Two identical plain bearings carry the output shaft of a small servo. One is fixed in the housing and the shaft turns in it; the other is fixed in the output gear and turns on a boss. Housing, gear, shaft and boss are all glass-filled nylon, which wears badly on itself and swells in damp air.

Measured from the mouth, each seat is 8.98 mm across and 2.6 deep, with eight small crush ribs that narrow it to 8.92. Both journals are 5.95 across. The shaft runs right through; the boss ends level with the far end of its seat, and its last 0.25 mm is tapered. A shoulder 0.15 mm beyond the mouth stops the bearing from working out. The load reaches 90 N when the servo stalls; unloaded it turns at about 53 rpm, back and forth. Grease is applied once. We need 400,000 a year.

Both journals are glass-filled nylon, so the bearing should be something else that slides well and hardly takes up water: acetal, injection moulded.

The outside is 9 mm, a light press of 0.02 in the seat and 0.08 over the crush ribs. A 0.3 mm chamfer on the leading edge starts it straight. The length is the seat's full 2.6.

The bore is 6.05. Pressing the ring in closes it by an estimated 0.03, which leaves about 0.07 mm of play on the journal. That is room for the nylon to swell, at the price of a slight rock at the output.

A 0.15 chamfer at one end of the bore leads the journal in and leaves 2.45 mm of bearing length on the shaft. On the boss, with its tapered end, 2.2 mm is left. At 90 N the pressure there is 90 / (5.95 × 2.2) = 6.9 MPa, modest at this speed.

The part in build123d (millimetres):

```python
"""Bushing."""

import math
from functools import cache
from build123d import *

LEAD_IN = 0.2
JOURNAL_D = 5.95
BUSH_D = 9
BUSH_L = 2.6
RUNNING_PLAY = 0.1
STANDING = (Align.CENTER, Align.CENTER, Align.MIN)


def turned(*profile):
    """A solid of revolution about z from (diameter, z) corners."""
    with BuildPart() as solid:
        with BuildSketch(Plane.XZ):
            with BuildLine():
                Polyline(*[(d / 2, z) for d, z in profile], close=True)
            make_face()
        revolve(axis=Axis.Z)
    return solid.part


def core_pin(d, mouth, end, lead_in=LEAD_IN, draft=0.0):
    """A round hole along z, d across at its end, with a chamfer at its mouth."""
    way = math.copysign(1, end - mouth)
    wide = d + 2 * draft * abs(end - mouth)
    return turned((0, mouth), (wide + 2 * lead_in, mouth), (wide, mouth + way * lead_in), (d, end), (0, end))


@cache
def make_bushing():
    with BuildPart() as bushing:
        Cylinder(BUSH_D / 2, BUSH_L, align=STANDING)
        chamfer(bushing.edges().group_by(Axis.Z)[-1], 0.3)
        add(core_pin(JOURNAL_D + RUNNING_PLAY, 0, BUSH_L, 0.15), mode=Mode.SUBTRACT)
    return bushing.part


result = make_bushing()
```
